In an electrolyzer cell, this frame surrounds the water chamber between a metal plate and a membrane, and sets the distance between them. 1,000 a year; tooling money is short.

From the frame's centre, membrane side up:
- Inlays: 46 × 34 mm, 2.5 mm corners, 1.6 mm high when pressed.
- Plate and membrane: 81 × 94 mm, 8 mm corners.
- Sleeves of 7 mm at (±33, 0), (±33, ±28.2), (±14, ±39.2); a 3 mm pin at (-33, 14).
- Four 5 mm manifolds at (±15, ±25). Those at (-15, -25) and (15, 25) feed and empty the chamber from the plate side; the others stay sealed from it.
- Rubber seals, 1.8 mm wide and 0.8 mm thick, on both faces, squeezed by about a quarter with room to spread.

Water: 50 mL/min, at most 0.5 m/s at the inlet, up to 70 °C; it leaves with oxygen. Sealed manifolds hold hydrogen at 30 bar. The frame must insulate.

The frame is a spacer first, so its thickness must be true. I take ground PEEK sheet, 1.6 mm, and leave its faces as bought. PEEK insulates and stands hot water and oxygen. Milling needs no mould.

The window leaves 0.15 mm round the inlays. Seal grooves in both faces are 0.6 mm deep, which squeezes 0.8 mm rubber by 25%, and 3.2 mm wide, so the rubber can spread. A wall stands on each side of the rubber: 1.15 mm to the window, 1 mm to each manifold. Between opposite grooves 0.4 mm of sheet remains, so the groove floors are held to 0.04 mm.

Two passages on the plate side join the window to its manifolds. Each is 5 mm wide and 0.5 mm deep, with a 1 mm rib down the middle. That leaves 2 mm², or 0.42 m/s for the incoming water. The rib rests on the plate and backs the thin floor under the membrane's seal, which crosses above. On the plate side the groove goes round the passages.

The model, in CadQuery:

```python
"""Anode cell frame."""

import cadquery as cq

SIDE_BOLT_X, SIDE_BOLT_PITCH = 33, 28.2
END_BOLT_X, END_BOLT_Y = 14, 39.2
SLEEVE_HOLE = 7.4
PIN_AT = (-SIDE_BOLT_X, 14)
PIN_HOLE = 3.4
PACK_W = 81
PACK_H = 94
PACK_R = 8
FRAME_T = 1.6  # ground sheet, used as it comes
ACTIVE_W, ACTIVE_H, ACTIVE_R = 46, 34, 2.5  # the inlays
PLAY, LAND_W = 0.15, 1.3  # from the inlays to the frame's window, and to the gasket's groove
MANIFOLD_D, BOSS_D = 5, 7
GASKET_W = 1.8
SEAT_W = 3.2
SQUEEZED_T = 0.6
PASSAGE_DEPTH, RIB_W = 0.5, 1
PORT_X, PORT_Y = 15, ACTIVE_H / 2 + LAND_W + SEAT_W + BOSS_D / 2
SIDE_BOLTS = [(x, row * SIDE_BOLT_PITCH) for x in (-SIDE_BOLT_X, SIDE_BOLT_X) for row in (-1, 0, 1)]
END_BOLTS = [(x, y) for y in (END_BOLT_Y, -END_BOLT_Y) for x in (END_BOLT_X, -END_BOLT_X)]
BOLTS = SIDE_BOLTS + END_BOLTS
WATER, OXYGEN, HYDROGEN, DRAIN = (-PORT_X, -PORT_Y), (PORT_X, PORT_Y), (-PORT_X, PORT_Y), (PORT_X, -PORT_Y)
PORTS = [WATER, OXYGEN, HYDROGEN, DRAIN]
BULGE = (SEAT_W - GASKET_W) / 2


def rounded_plate(width, height, radius, thickness):
    return cq.Workplane("XY").rect(width, height).extrude(thickness).edges("|Z").fillet(radius)


def active_plate(grow, thickness):
    return rounded_plate(ACTIVE_W + 2 * grow, ACTIVE_H + 2 * grow, ACTIVE_R + grow, thickness)


def passages(width, depth):
    """Strips from the window to the frame's two open manifolds."""
    return (
        cq.Workplane("XY")
        .pushPoints([(x, y / 2) for x, y in (WATER, OXYGEN)])
        .rect(width, PORT_Y)
        .extrude(depth)
    )


def seat(plate_side):
    """A gasket's groove, round the window's land and each manifold's boss; on the plate side it goes round the passages too."""
    lands = active_plate(LAND_W, SQUEEZED_T)
    if plate_side:
        lands = (
            lands.union(passages(BOSS_D, SQUEEZED_T))
            .edges("|Z")
            .filter(
                lambda e: abs(e.Center().x) < PORT_X + BOSS_D / 2 + 1
                and abs(e.Center().y) < PORT_Y - SEAT_W
            )
            .fillet(SEAT_W / 2)
        )
    lands = lands.union(cq.Workplane("XY").pushPoints(PORTS).circle(BOSS_D / 2).extrude(SQUEEZED_T))

    slots = (
        cq.Workplane("XY")
        .pushPoints([(-PORT_X, 0), (PORT_X, 0)])
        .slot2D(2 * PORT_Y + BOSS_D + 2 * SEAT_W, BOSS_D + 2 * SEAT_W, 90)
        .extrude(SQUEEZED_T)
    )
    return (
        active_plate(LAND_W + SEAT_W, SQUEEZED_T)
        .union(slots)
        .edges("|Z")
        .filter(lambda e: ACTIVE_H / 2 < abs(e.Center().y) < PORT_Y - SEAT_W)
        .fillet(BULGE)
        .cut(lands)
    )


# The sheet, with its holes for sleeves, pin and manifolds
frame = (
    rounded_plate(PACK_W, PACK_H, PACK_R, FRAME_T)
    .faces(">Z")
    .workplane(origin=(0, 0, 0))
    .pushPoints(BOLTS)
    .hole(SLEEVE_HOLE)
    .pushPoints([PIN_AT])
    .hole(PIN_HOLE)
    .pushPoints(PORTS)
    .hole(MANIFOLD_D)
)
frame = frame.cut(active_plate(PLAY, FRAME_T))
for plate_side, z in ((True, 0), (False, FRAME_T - SQUEEZED_T)):
    frame = frame.cut(seat(plate_side).translate((0, 0, z)))

# Passages, each with a rib that bears on the plate and backs the membrane's seal
frame = frame.cut(passages(MANIFOLD_D, PASSAGE_DEPTH).cut(passages(RIB_W, PASSAGE_DEPTH)))

result = frame
```
